At the end of an air cylinder, a 12 mm shaft slides through a PTFE bush 26 mm in diameter, whose outer end is flush with an aluminium boss. Behind the bush is the shaft's air seal. Hold the bush in; 0.5 MPa pushes it out with about 90 N.

The same part is the end stop. If the controller misses a signal, a flat steel yoke, 46 mm wide and fixed across the shaft's end, lands on it with up to 3.2 kN. Neither the bush nor the aluminium may take that blow directly.

The boss is faced over 48 mm diameter round the shaft and is about 44 mm wide; it can be tapped up to 7 mm deep. The seal gets changed in service, so the part must come off from outside. Acid fumes may reach it. 1,600 a year.

One disc can hold the bush and take the yoke. I cut it by laser from 6.35 mm 304 plate, 47 mm across to fill the faced area. The yoke meets steel, and the 3.2 kN spreads to about 3 MPa on the aluminium round the bush.

The 14 mm bore clears the shaft by 1 mm all round, so the disc never guides it, yet covers most of the bush's end.

Three M4 countersunk screws on a 35 mm circle hold it. Their holes in the boss pass outside the 26 mm bush. The heads lie 0.2 mm below the face, so the yoke lands on flat plate and not on screws, and 3.9 mm of plate remains under each countersink. The 90 N from the seal is little for three screws, and with the yoke off, undoing them frees bush and seal from outside.

CAD program (build123d, mm):

```python
"""Retainer."""

from build123d import *

PLATE_T = 6.35
CLEAR = {3: 3.4, 4: 4.5, 5: 5.5, 6: 6.6}  # ISO 273 holes
SINK = {4: 9.4, 6: 13.88}
RETAINER_D, RETAINER_PCD, RETAINER_SCREWS = 47, 35, 3
RETAINER_BORE = 14
UP = (Align.CENTER, Align.CENTER, Align.MIN)
RETAINER_HOLES = [tuple(p.position)[:2] for p in PolarLocations(RETAINER_PCD / 2, RETAINER_SCREWS)]


def make_tube(d, inside, length):
    with BuildPart() as tube:
        Cylinder(d / 2, length, align=UP)
        Hole(inside / 2)
    return tube.part


with BuildPart() as retainer:
    add(make_tube(RETAINER_D, RETAINER_BORE, PLATE_T))
    with Locations((0, 0, PLATE_T)), Locations(RETAINER_HOLES):
        CounterSinkHole(CLEAR[4] / 2, SINK[4] / 2, counter_sink_angle=90)

result = retainer.part
```
